A robot's gripper clamps four crates into a layer of 1,200 × 800 mm. It pushes on the crates' sides up to 50 mm below their rims, so the inner rims can rise along the 800 mm seam between the two halves, with about 0.3 kN in all when the crates are empty. This part keeps those rims down. Two posts, 50 mm along the seam and 100 mm across it, end 12 mm above the rims, centred 172 mm either side of the layer's middle. Each rim reaches 21 mm from the seam to the crate's wall. Above, six M12 screws with 20 mm washers stand on a 160 mm circle, one of them square to the seam, and must come out downward past this part. Weight comes off the payload, the gripper is washed nightly, and 400 are needed a year.

The job needs a long, flat face just above the rims and little weight, so I choose a bar laser-cut from 10 mm aluminium 6061-T6 and welded under the posts. Of the 12 mm available this leaves 2 mm, which lets the gripper come down without touching and still stops the rims early.

The bar is 80 mm wide. It reaches 40 mm to each side of the seam, past the 21 mm rims and over the walls. At 780 mm long it stops 10 mm short of the layer's edges.

Beyond each post about 193 mm hangs free. A load of 0.3 kN spread over the length bends it there with some 7 Nm, or 5 MPa.

Four of the six screws stand right over the bar's edges, 69 mm from its middle. Half-round notches of 28 mm diameter let their washers and the key pass. The other two lie clear of the bar.

The model, in build123d:

```python
"""Centre bar."""

import math
from collections import namedtuple
from build123d import *

Holes = namedtuple("Holes", "at points d depth kind sink", defaults=("clear", None))
FLIP = Rot(180, 0, 0)


def polar(radius, angle, origin=(0, 0)):
    return origin[0] + radius * math.cos(math.radians(angle)), origin[1] + radius * math.sin(math.radians(angle))


def circle_of(radius, count, first=0):
    return [polar(radius, first + 360 * k / count) for k in range(count)]


def up(z, place=(0, 0)):
    return Pos(*place, z)


def down(z, place=(0, 0)):
    return Pos(*place, z) * FLIP


def oblong(x0, y0, x1, y1, radius=0):
    return [(x0, y0, radius), (x1, y0, radius), (x1, y1, radius), (x0, y1, radius)]


CLEAR = {4: 4.5, 5: 5.5, 6: 6.6, 8: 9, 10: 11, 12: 13.5, 16: 17.5, 20: 21, 24: 25}
FLANGE_THICK = 26
FLANGE_TAPS = Holes(down(0), circle_of(80, 6), 12, FLANGE_THICK, "nut")
HUB_BOTTOM = -85
DECK_PLATE = 10
HUB_HOLES = Holes(up(0), FLANGE_TAPS.points, CLEAR[12], -HUB_BOTTOM)
CENTRE_BAR = oblong(-40, -390, 40, 390, 8)


def outline(corners):
    """A polygon through (x, y, corner radius)."""
    with BuildSketch() as sketch:
        Polygon(*[corner[:2] for corner in corners], align=None)
        for x, y, *radius in corners:
            if any(radius):
                fillet(sketch.vertices().sort_by_distance((x, y, 0))[0], radius[0])
    return sketch.sketch


def pierced(shape, *rows):
    """A sketch less rows of round holes (points, diameter) or other sketches."""
    with BuildSketch() as sketch:
        add(shape)
        for row in rows:
            if isinstance(row, tuple):
                with Locations(*row[0]):
                    Circle(row[1] / 2, mode=Mode.SUBTRACT)
            else:
                add(row, mode=Mode.SUBTRACT)
    return sketch.sketch


with BuildPart() as part:
    extrude(pierced(outline(CENTRE_BAR), (HUB_HOLES.points, 28)), DECK_PLATE)  # notches let the hub's screws and their key pass

result = part.part
```
